A toy robot needs an ornament over its head that looks like a piece of electrical apparatus. It does nothing else, but fingers will brush it and it must return to shape.
- It is held by two 0.7 mm holes in the sides of the head, 14.75 mm either side of the middle and 2 mm behind the head's seam. The sides lean outward, by 1 mm from the holes up to the crown.
- A cup 11.5 mm across covers each hole. The way out is a notch 0.9 mm wide and 0.9 deep at the cup's top, on the seam.
- From hole to notch the line therefore leans 19 degrees forward.
- The crown is 15.5 mm above the holes, with a knob 1.2 mm high in the middle.
- Nothing may stand more than 29.5 mm above the holes, which are 120.5 mm above the floor: the robot is 150 mm high.
- Dry rooms, 100,000 pieces a year, no separate fasteners.

One length of 0.6 mm spring wire makes the whole ornament. It springs back when touched, passes the 0.9 mm notches, and hooks into the 0.7 mm holes without another part. It is blackened against rust.

The wire is wound in 32 turns, 5.4 mm across outside, along an arch of 19.5 mm radius. The arch is some 35 mm long, so the turns are about 1.1 mm apart and stay visible as separate turns.

The arch's middle line rises 27 mm from the hooks. Leaning 19 degrees, its top reaches 27 × cos 19° + 2.7 = 28 mm, inside the 29.5 mm allowed, and its underside clears the knob by about 6 mm. Each tail runs down under its cup and turns inward for the hook, with bends of 0.9 mm radius.

The model, in CadQuery:

```python
"""Coil. It is drawn upright, with its front toward -y; on the robot it leans 19 degrees forward about its hooks.
CROWN_Z, CHIN_Z and EAR_Z are heights above the floor."""

import math
import cadquery as cq

CROWN_Z = 136
CHIN_Z = 105
CROWN_W = 31.5
CHIN_W = 27.5
EAR_Z, EAR = 120.5, (11.5, 4, 1.8)  # cups: diameter, height, edge radius
COIL_WIRE = 0.6
COIL_R = 2.4
COIL_TURNS = 32
ARCH_TOP, ARCH_R, ARCH_ANGLE, COIL_HOOK = 27, 19.5, 52, 2.5  # the arch stands on its hooks, under the ears
PLAY = 0.1
HEAD_TAPER = math.degrees(math.atan((CROWN_W - CHIN_W) / 2 / (CROWN_Z - CHIN_Z)))


def polar(r, angle):
    return r * math.cos(math.radians(angle)), r * math.sin(math.radians(angle))


def head_side(z):
    return CHIN_W / 2 + (z - CHIN_Z) * math.tan(math.radians(HEAD_TAPER))


def fillet_polyline(points, radius):
    """The edges of a polyline in space, with its corners rounded."""
    edges, start = [], points[0]
    for before, corner, after in zip(points, points[1:], points[2:]):
        u, v = (before - corner).normalized(), (after - corner).normalized()
        half = u.getAngle(v) / 2
        setback = radius / math.tan(half)
        arc_start, arc_end = corner + u * setback, corner + v * setback
        middle = corner + (u + v).normalized() * (radius / math.sin(half) - radius)
        edges.append(cq.Edge.makeLine(start, arc_start))
        edges.append(cq.Edge.makeThreePointArc(arc_start, middle, arc_end))
        start = arc_end
    return edges + [cq.Edge.makeLine(start, points[-1])]


def coil_path():
    """Half turns between the outside and the inside of the arch, with a hooked tail at each end; the origin is between the hooks."""
    def on_arch(k):
        x, z = polar(ARCH_R + (-COIL_R if k % 2 else COIL_R), 90 + ARCH_ANGLE * (1 - k / COIL_TURNS))
        return cq.Vector(x, 0, ARCH_TOP - ARCH_R + z)

    def tail(side, start):
        wall, rim = head_side(EAR_Z) + COIL_WIRE / 2 + PLAY, EAR[0] / 2 + 1
        lead = start + cq.Vector(0, side * 2 * COIL_WIRE, 0)
        above = wall + rim * math.tan(math.radians(HEAD_TAPER))
        return [
            start,
            lead,
            cq.Vector(side * above, 0, rim),
            cq.Vector(side * (wall + PLAY), 0, 0),
            cq.Vector(side * (wall - COIL_HOOK), 0, 0),
        ]

    edges = fillet_polyline(tail(-1, on_arch(0))[::-1], 1.5 * COIL_WIRE)
    for k in range(2 * COIL_TURNS):
        start, end = on_arch(k), on_arch(k + 1)
        bulge = (end - start).Length / 2 * (-1 if k % 2 else 1)
        edges.append(cq.Edge.makeThreePointArc(start, (start + end) * 0.5 + cq.Vector(0, bulge, 0), end))
    edges += fillet_polyline(tail(1, on_arch(2 * COIL_TURNS)), 1.5 * COIL_WIRE)
    return cq.Wire.assembleEdges(edges)


path = coil_path()
d = COIL_WIRE

result = (
    cq.Workplane(cq.Plane(origin=path.startPoint(), normal=path.tangentAt(0)))
    .circle(d / 2)
    .sweep(path, transition="transformed")
)
```
